We need 600,000 contact pins a year for a three-pole M8 sensor plug, each carrying up to 80 mA at 30 V. Measured from the plug's mating face, the contact is 1.0 mm in diameter and starts at 0.8, stands free to 7, and is held in moulded plastic from there to 23. Behind the plastic a stripped core of 0.08 mm² is soldered on by hand, with the next pin's axis 2.4 mm away.

At 600,000 a year, turning a 1 mm rod out of thicker bar would waste half of the brass. Cold heading starts from wire of the contact's own diameter and upsets only the back end, and C260 is a brass that forms well cold.

The shaft is 1.0 mm from 0.8 to 23, with a 0.4 radius at the tip to lead it into the socket. Behind the plastic the head grows to 1.5 mm over 2.2 mm. It holds a cup 0.8 wide and 1.8 deep, so the solderer can put the core in and fill it, instead of holding a wire against a rod. The wall round the cup is 0.35. Between neighbouring heads 0.9 mm stays free, enough to keep solder from bridging.

The part in FreeCAD (millimetres):

```python
"""Pin."""

import FreeCAD as App
import Part
from FreeCAD import Vector

CORE_D = 0.8
PIN_D = 1
PIN_TIP = 0.8
PIN_TIP_R = 0.4
CARRIER_L = 23
BUCKET_D, BUCKET_L, BUCKET_DEPTH = 1.5, 2.2, 1.8  # the pin's solder cup

pin = Part.makeCylinder(PIN_D / 2, CARRIER_L - PIN_TIP, Vector(0, 0, PIN_TIP))
bucket = Part.makeCylinder(BUCKET_D / 2, BUCKET_L, Vector(0, 0, CARRIER_L))
pin = pin.fuse(bucket).removeSplitter()
pin = pin.makeFillet(PIN_TIP_R, [e for e in pin.Edges if abs(e.CenterOfMass.z - PIN_TIP) < 0.01])
pin = pin.cut(Part.makeCylinder(CORE_D / 2, BUCKET_DEPTH, Vector(0, 0, CARRIER_L + BUCKET_L - BUCKET_DEPTH)))

result = pin
Part.show(result)
```
